- Guides a laser head up and down for focusing by hand, over 60 mm, and locks it at any height.
- Datum: the carriage plate's face, and the centre of its four M4 holes, on a 15 x 54 mm pattern.
- The head's dovetail rail is 145 mm long. Its back stands 4.3 mm from the plate. Its 30° flanks widen to 38 mm at 8.5 mm, and its shoulders at 9 mm step in to a 31 mm neck. The head's shell, 48 mm wide, begins at 13 mm. Stop screws at the rail's ends reach back to 2.9 mm from the plate.
- The lower end belongs 33 mm below the datum.
- An M3 x 10 thumb screw presses a 0.5 mm strip on one flank. Its knob is 8 mm across and 12 mm long. An M2.5 screw holds the strip's tab under the lower end, 4.4 mm out from the flank.
- Washers on the plate begin 25 mm either side. The plate's top edge is 42 mm above the datum.
- Load: 14 N of head.
- 500 a year.

The guide has the same section all along, so it is extruded in 6063, sawn, drilled in a jig and anodised black.

Length follows from travel: 145 - 60 = 85 mm. The floor is 4 mm thick, so the rail's stop screws overlap it by 1.1 mm and its ends act as the stops. The M4 heads are countersunk flush, clear of the rail's back.

Lips in front of the shoulders keep the rail in, with 0.05 mm of play there and on the fixed flank. They end 12.4 mm from the plate, 0.6 mm short of the shell. The other flank has 0.9 mm of room for the strip. The thumb screw enters square to that flank, through a bevelled side with 5.9 mm of M3 thread. It slants back toward the plate, so it sits 47.5 mm above the datum, where its knob clears the plate's top edge by 1.5 mm. It pushes the rail sideways and forward at once, against flank and lips.

At 0.1 N m it presses with about 170 N. Friction of 0.15 on two sides then holds some 50 N against 14 N. The width of 49.6 mm just passes between the washers.

The model, in CadQuery:

```python
"""Slide block.

The origin lies on the plate's face at the block's lower end, 33 mm below the datum.
z runs up, and y, called t below, runs forward from the plate.
"""

import math
import cadquery as cq

CLEAR = {2.5: 2.9, 3: 3.4, 4: 4.5, 5: 5.5}
PITCH = {2.5: 0.45, 3: 0.5, 4: 0.7, 5: 0.8}
SUNK = {3: 6.72, 4: 8.96}  # ISO 10642 heads: diameter
DOVE_W = 38
DOVE_NECK = 31
DOVE_ANGLE = 30
DOVE_FACE = 4.3
DOVE_EDGE = 8.5
DOVE_SHOULDER = 9
DOVE_MID = (DOVE_FACE + DOVE_EDGE) / 2
DOVE_PLAY, STRIP_ROOM = 0.05, 0.9
BLOCK_W, BLOCK_FLOOR, BLOCK_T, BLOCK_BOSS = 49.6, 4, 12.4, 6.8  # the axles' washers pass beside it
BLOCK_LOW, BLOCK_L, BLOCK_HOLES = 33, 85, (15, 54)
STRIP_DEEP = 5
STRIP_HOLE = 4.4
THUMB_Z = 80.5


def tapped(d, deep, point=140):
    """A blind thread, drilled three pitches deeper, that ends in the drill's point."""
    r = (d - PITCH[d]) / 2
    drilled = deep + 3 * PITCH[d]
    tip = r / math.tan(math.radians(point / 2))
    return (
        cq.Workplane("XZ")
        .polyline([(0, 0), (d / 2, 0), (d / 2, deep), (r, deep), (r, drilled), (0, drilled + tip)])
        .close()
        .revolve(360, (0, 0), (0, 1))
    )


DOVE_SIN, DOVE_COS = math.sin(math.radians(DOVE_ANGLE)), math.cos(math.radians(DOVE_ANGLE))


def flank_x(t, off=0):
    """Half the dovetail's width at t, on a line that stands off its flank."""
    return DOVE_W / 2 - (DOVE_EDGE - t) * DOVE_SIN / DOVE_COS + off / DOVE_COS


def off_flank(off):
    """A point on the thumb screw's axis."""
    return flank_x(DOVE_MID) + off * DOVE_COS, DOVE_MID - off * DOVE_SIN


THUMB_WAY = (DOVE_COS, -DOVE_SIN, 0)


def slide_block_side(off):
    """Half the block's outline, as corners (x, y) or (x, y, radius)."""
    lip, (x, t) = DOVE_SHOULDER + DOVE_PLAY, off_flank(BLOCK_BOSS)
    return [
        (x - t * DOVE_SIN / DOVE_COS, 0, 0.5),
        (BLOCK_W / 2, t + (BLOCK_W / 2 - x) * DOVE_COS / DOVE_SIN, 0.5),
        (BLOCK_W / 2, BLOCK_T, 2),
        (DOVE_NECK / 2 + 0.5, BLOCK_T, 0.5),
        (DOVE_NECK / 2 + 0.5, lip, 0.4),
        (flank_x(lip, off), lip),
        (flank_x(BLOCK_FLOOR, off), BLOCK_FLOOR, 0.4),
    ]


def slide_block_corners():
    return slide_block_side(STRIP_ROOM) + [(-p[0], *p[1:]) for p in reversed(slide_block_side(DOVE_PLAY))]


corners = slide_block_corners()
block = cq.Workplane("XY").polyline([p[:2] for p in corners]).close().extrude(BLOCK_L)
for r in (0.4, 0.5, 2):
    places = [p[:2] for p in corners if p[2:] == (r,)]
    block = (
        block.edges("|Z")
        .filter(lambda e: any(math.dist(p, (e.Center().x, e.Center().y)) < 1e-4 for p in places))
        .fillet(r)
    )

block = (
    block.copyWorkplane(cq.Workplane("ZX", origin=(0, BLOCK_FLOOR, BLOCK_LOW)))
    .rarray(BLOCK_HOLES[1], BLOCK_HOLES[0], 2, 2)
    .cskHole(CLEAR[4], SUNK[4], 90, BLOCK_FLOOR)
)

thumb = cq.Plane(origin=(*off_flank(BLOCK_BOSS), THUMB_Z), xDir=(0, 0, 1), normal=THUMB_WAY)
block = block.copyWorkplane(cq.Workplane(thumb)).hole(3, BLOCK_BOSS - STRIP_ROOM)

block = block.cut(tapped(2.5, STRIP_DEEP).translate((*off_flank(STRIP_HOLE), 0)))

result = block
```
